This is the middle length of a dry pressure hull for an underwater vehicle that works 40 m down in fresh water, at 0.39 MPa outside. Each end bottoms in a ring with a 34 mm deep socket: from the tube's end there is a 161.6 mm bore with two O-rings 161 x 2.5 over the first 16 mm, then a relief, then an M164 x 1.5 thread from 20 mm on; the two rings' shoulders are 708 mm apart. An equipment tray on rings 156 mm across must slide through, the frame leaves 176 mm across outside, and 2 are needed a year.

The bore must pass 156 mm and the outside must stay below 176 mm. Drawn 6061 tube of 165.1 mm with a 4 mm wall has a bore of 157.1 mm and fits both, so neither surface needs turning along its length.

Outside pressure threatens a tube by collapse. For a long tube that comes at 2E/(1 - 0.33^2) x (4/161)^3 = 2.4 MPa, about six times the load.

Only the ends are machined. Each gets a 161.5 mm land, 0.1 mm under its socket, with a 3 mm taper that leads it through the O-rings. Behind it come the M164 thread and a relief. Where water reaches it, the wall is thinnest at the land, 2.2 mm, and the pressure gives 0.39 x 81 / 2.2 = 14 MPa.

Land and thread are cut in one chucking, so they run true to each other. The tube is sawn with 1 mm to spare at each end and faced to 708 mm.

CAD program (OpenSCAD, mm):

```openscad
// Hull tube.

$fn = 360;

HULL_D = 165.1;
HULL_WALL = 4;
HULL_LENGTH = 1080;
HULL_BORE = HULL_D - 2 * HULL_WALL;
END_SHOULDER = 182;
END_COLLAR = 38;
END_RING = END_SHOULDER + END_COLLAR;
JOINT_DEPTH = 34;
JOINT_D = 161.5;
JOINT_LEAD_IN = 3;
JOINT_THREAD = 164;
JOINT_THREAD_Z = [19.5, 30.5];
JOINT_RELIEF = 4;
JOINT_AT = END_RING - JOINT_DEPTH;
HULL_TUBE = HULL_LENGTH - 2 * JOINT_AT;

function reversed(points) = [for (i = [len(points) - 1 : -1 : 0]) points[i]];

// Profile points are [diameter, z].
HULL_END = [
    [JOINT_D - 1.5, 0],
    [JOINT_D, JOINT_LEAD_IN],
    [JOINT_D, JOINT_THREAD_Z[0]],
    [JOINT_THREAD, JOINT_THREAD_Z[0] + 1.25],
    [JOINT_THREAD, JOINT_THREAD_Z[1]],
    [JOINT_THREAD - 2.1, JOINT_THREAD_Z[1]],
    [JOINT_THREAD - 2.1, JOINT_THREAD_Z[1] + JOINT_RELIEF],
    [HULL_D, JOINT_THREAD_Z[1] + JOINT_RELIEF]
];
HULL_OUTSIDE = concat(HULL_END, [for (p = reversed(HULL_END)) [p[0], HULL_TUBE - p[1]]]);
HULL_INSIDE = [[HULL_BORE, 0], [HULL_BORE, HULL_TUBE]];

// The face to revolve about z.
module half_section(outside, inside) {
    polygon([for (p = concat(outside, reversed(inside))) [p[0] / 2, p[1]]]);
}

rotate_extrude()
    half_section(HULL_OUTSIDE, HULL_INSIDE);
```
